- Function: top plate of a short post on a carriage; one corner of a furnace lid rests on it.
- Datum: the post's axis and the plate's top face.
- Below: a 100 x 100 x 6 mm box-section post, welded on centrally.
- Above: a rubber pad 170 mm square and 25 mm thick, then the lid's foot, 170 mm square and 15 mm thick.
- Two shoulder screws pass through foot and pad. The shoulder, 16 mm across and 40 mm long, stops on the plate's top; below it is an M12 end 18 mm long. They stand at (62, -62) and (-62, 62) mm.
- Force: up to 43 kN downward, when the lid is pressed against its chamber.
- Quantity: 12 a year.

The rubber pad needs support over its full area, so the plate is 170 mm square, although the post below is only 100 mm. That leaves 35 mm overhanging on each side. The pad presses with 43,000 / 170² = 1.5 MPa, which bends the overhang to 1.5 x 35² / 2 / (20² / 6) = 14 MPa.

Strength therefore doesn't set the 20 mm thickness. The screws do: their 18 mm ends fit inside it. The two M12 holes clear the post's sides by 6 mm, so the screws never meet the tube.

The plate is laser-cut from S235, then drilled and tapped. It can be welded to the post without special care.

The model, in build123d:

```python
"""Post cap, drawn from its underside at z = 0; the datum, its top face, lies at z = 20."""

from build123d import *

POST_CAP = (170, 170, 20)
POST_BOLT_AT = 62
LOW = (Align.CENTER, Align.CENTER, Align.MIN)
SIDES = (-1, 1)


def bores(d, z0, z1, points=((0, 0),)):
    with Locations(*[(*p, min(z0, z1)) for p in points]):
        Cylinder(d / 2, abs(z1 - z0), align=LOW, mode=Mode.SUBTRACT)


POST_BOLTS = [(side * POST_BOLT_AT, -side * POST_BOLT_AT) for side in SIDES]
size = POST_CAP
hole = 12
holes = POST_BOLTS

with BuildPart() as piece:
    Box(*size, align=LOW)
    if holes:
        bores(hole, 0, size[2], holes)

result = piece.part
```
